This is the middle shaft of a two-stage gearcase in a handheld shear. Positions run along its axis from the gearcase's front face. A needle bearing for an 8 mm shaft sits at 8 to 18 mm, with a 0.5 mm thrust shim behind it; a 625 ball bearing (5 mm bore) sits at 39.5 to 44.5 mm. A 24-tooth helical wheel, 8 mm bore, is pressed on at 30.5 to 38.5 mm with a 2 × 2 × 6 key, and drives it. It must in turn drive a 36-tooth spur wheel of module 0.8, at 19 to 27 mm, on a centre distance of 22.4 mm and with a reduction of 1.8. It carries up to 0.9 Nm at 4,300 rpm, with some 35 N of thrust, in grease. The casing leaves a 20 mm bore round the front gearing. Yearly need: 2,000.

The ratio and centre distance fix 20 teeth of module 0.8, 16 mm on the pitch circle. I cut them on the shaft itself, which saves a second press fit and key. They are 10 mm long, so they cover the 8 mm wheel with some to spare at both ends.

The needles run directly on the 8 mm journal, so journal and teeth both have to be hard: 16MnCr5, turned, hobbed, case-hardened and ground. Behind the teeth an 11 mm collar gives the pressed wheel its stop. It is smaller than the teeth's 14 mm root, so the hob runs out over it.

The wheel's seat is 8.02 mm for the press fit, with a keyway 1.2 mm deep. A short 7 mm shoulder then locates the ball bearing's inner ring on the 5 mm end. Diameters step down from the collar, so wheel and bearing go on from the rear.

The part in FreeCAD (millimetres):

```python
"""Pinion shaft."""

from math import acos, atan, cos, pi, radians, sin, tan
import FreeCAD as App
import Part
from FreeCAD import Vector

PINION = (0.8, 20, 0, 20, 0)
BACKLASH = 0.06
PRESS = 0.02
KEY_W = 2
KEY_DEPTH = 1.2
LAY_FRONT, PINION_TEETH, FIRST_TEETH, LAY_REAR = 8, (18.8, 28.8), (30.5, 38.5), (39.5, 44.5)
LAY_D, LAY_SEAT_D, LAY_COLLAR_D, LAY_SHOULDER_D = 5, 8, 11, 7  # bearing 625 and HK0810
LAY_KEY = (34.5, 6)


def rod(d, z0, z1):
    """A round of diameter d from z0 to z1."""
    return Part.makeCylinder(d / 2, z1 - z0, Vector(0, 0, z0))


def pitch_diameter(gear):
    return gear[0] * gear[1] / cos(radians(gear[4]))


def tip_diameter(gear):
    return pitch_diameter(gear) + 2 * gear[0] * (1 + gear[2])


def teeth(gear, z0, z1):
    """Involute gear from z0 to z1 with a tooth on +x."""
    module, count, shift, pressure, helix = gear
    pitch, alpha = pitch_diameter(gear) / 2, atan(tan(radians(pressure)) / cos(radians(helix)))
    base, tip, root = pitch * cos(alpha), tip_diameter(gear) / 2, pitch + module * (shift - 1.25)
    half = (pi / 2 + 2 * shift * tan(radians(pressure))) / count - BACKLASH / (2 * pitch) + tan(alpha) - alpha
    start = max(base, root + 0.25 * module)
    radii = [start + (tip - start) * (k / 5) ** 1.5 for k in range(6)]
    flank = [(r, half - tan(acos(base / r)) + acos(base / r)) for r in radii]
    foot = (root, flank[0][1] + 0.12 * module / root)

    def point(r, angle):
        return Vector(r * cos(angle), r * sin(angle), z0)

    def spline(points):
        curve = Part.BSplineCurve()
        curve.interpolate(points)
        return curve

    outline = []
    for k in range(count):
        turn = 2 * pi * k / count
        rising = [point(r, turn - a) for r, a in flank]
        falling = [point(r, turn + a) for r, a in reversed(flank)]
        foot_end = point(root, turn + foot[1])
        outline += [
            Part.LineSegment(point(root, turn - foot[1]), rising[0]),
            spline(rising),
            Part.Arc(rising[-1], point(tip, turn), falling[0]),
            spline(falling),
            Part.LineSegment(falling[-1], foot_end),
            Part.Arc(foot_end, point(root, turn + pi / count), point(root, turn + 2 * pi / count - foot[1])),
        ]
    wire = Part.Wire([curve.toShape() for curve in outline])
    return Part.Face(wire).extrude(Vector(0, 0, z1 - z0))


def key_shape(d, key):
    """A parallel key as it lies on +x in a shaft of diameter d."""
    x, r = d / 2 - KEY_DEPTH, KEY_W / 2
    low, high = key[0] - key[1] / 2 + r, key[0] + key[1] / 2 - r
    a, b = Vector(x, r, low), Vector(x, r, high)
    c, e = Vector(x, -r, high), Vector(x, -r, low)
    outline = [
        Part.LineSegment(a, b),
        Part.Arc(b, Vector(x, 0, high + r), c),
        Part.LineSegment(c, e),
        Part.Arc(e, Vector(x, 0, low - r), a),
    ]
    wire = Part.Wire([curve.toShape() for curve in outline])
    return Part.Face(wire).extrude(Vector(KEY_W, 0, 0))


core = rod(LAY_SEAT_D, LAY_FRONT, PINION_TEETH[1]).fuse(rod(LAY_D, PINION_TEETH[1], LAY_REAR[1]))
ends = [
    edge
    for edge in core.Edges
    if min(abs(edge.CenterOfMass.z - z) for z in (LAY_FRONT, LAY_REAR[1])) < 1e-6
]
shaft = core.makeChamfer(0.3, ends).multiFuse([
    teeth(PINION, *PINION_TEETH),
    rod(LAY_COLLAR_D, PINION_TEETH[1], FIRST_TEETH[0]),
    rod(LAY_SEAT_D + PRESS, *FIRST_TEETH),
    rod(LAY_SHOULDER_D, FIRST_TEETH[1], LAY_REAR[0]),
])
shaft = shaft.cut(key_shape(LAY_SEAT_D, LAY_KEY)).removeSplitter()

result = shaft
Part.show(result)
```
